Tray that carries a mapping camera in a drone's belly, hung on vibration isolators.

Datum: the lens axis, at the height of the camera's top face; y forward, z up; mm.
- Camera 120 wide, 67 long, 44 high, edges rounded R3. Its only fixing is a 1/4-20 socket in the aft face, at z −22.
- Four isolators above the tray, M4, at x ±48, y ±40.
- Four stop posts, Ø7, at x ±73, y ±38. Each passes through a rubber grommet made for a 15 hole, with a 20 flange.
- The tray leaves downward through an opening that spans x ±86 and ends at y −51.
- Other payloads use the same fixing, up to 4 kg in all.
- Worst load: the launch, 6.3 g forward.
- 100 a year.

The camera is held by one screw in its back, so the tray needs a lug there, and at launch the lug pushes the whole payload. 4 kg × 6.3 g is 247 N, acting 22 mm below the bend. A lug 70 mm wide in 2.5 mm sheet then sees 247 × 22 / 73 = 75 MPa, which 5052-H32 takes with ease. This alloy also bends without cracking.

One laser-cut blank with one bend makes the part. The bend's inner radius is 2.5 mm, just inside the camera's R3 edge, so the camera sits flat against both faces. Round 4 mm reliefs end the bend.

The plate is 168 × 100 mm. That is enough to carry the grommets' 20 mm flanges, and it still passes the opening, with 2 mm to spare on each side and 1 mm aft. Two windows of 40 × 26 mm save weight above the camera.

CAD program (CadQuery, mm):

```python
"""Camera tray. With 4 kg at the catapult's 6.3 g the lug's bend bears 75 MPa."""

import math

import cadquery as cq

CAMERA = (120, 67, 44)
DAMPER_GRID = (96, 80)
TRAY_T = 2.5
CAMERA_TRAY = (168, 100)
SNUBBER_GRID = (146, 76)
GROMMET_HOLE = 15
CAMERA_LUG = (70, 34)
CAMERA_SOCKET = 22
LUG_RELIEF = 4


def bent_lug(width, drop, heel, t):
    """A lug bent down from a plate's aft edge, whose inner face lies at y = heel; the bend's radius is one thickness."""
    y, z = heel + t, -t  # the bend's centre
    c = math.sqrt(0.5)
    return (
        cq.Workplane("YZ")
        .moveTo(y, t)
        .threePointArc((y - 2 * t * c, z + 2 * t * c), (heel - t, -t))
        .lineTo(heel - t, -drop)
        .lineTo(heel, -drop)
        .lineTo(heel, -t)
        .threePointArc((y - t * c, z + t * c), (y, 0))
        .close()
        .extrude(width / 2, both=True)
    )


def camera_plate():
    (width, length), lug = CAMERA_TRAY, CAMERA_LUG[0] / 2
    edge = TRAY_T - CAMERA[1] / 2
    plate = (
        cq.Workplane("XY")
        .box(width, length, TRAY_T, centered=(True, True, False))
        .edges("|Z")
        .fillet(10)
    )
    notch = (
        cq.Workplane("XY")
        .center(0, (edge - length) / 2)
        .rect(2 * (lug + LUG_RELIEF), edge + length)
        .extrude(TRAY_T)
    )
    reliefs = (
        cq.Workplane("XY")
        .pushPoints([(way * (lug + LUG_RELIEF / 2), edge) for way in (1, -1)])
        .circle(LUG_RELIEF / 2)
        .extrude(TRAY_T)
    )
    plate = plate.cut(notch).cut(reliefs)
    for pitches, diameter in ((DAMPER_GRID, 4.5), (SNUBBER_GRID, GROMMET_HOLE)):
        holes = cq.Workplane("XY").rarray(*pitches, 2, 2).circle(diameter / 2).extrude(TRAY_T)
        plate = plate.cut(holes)
    windows = (
        cq.Workplane("XY")
        .rarray(56, 1, 2, 1)
        .rect(40, 26)
        .extrude(TRAY_T)
        .edges("|Z")
        .fillet(8)
    )
    return plate.cut(windows)


# for the camera's 1/4-20 screw
screw_hole = (
    cq.Workplane("XZ", origin=(0, -CAMERA[1] / 2, -CAMERA_SOCKET))
    .circle(3.4)
    .extrude(5)
)

result = camera_plate().union(bent_lug(*CAMERA_LUG, -CAMERA[1] / 2, TRAY_T)).cut(screw_hole)
```
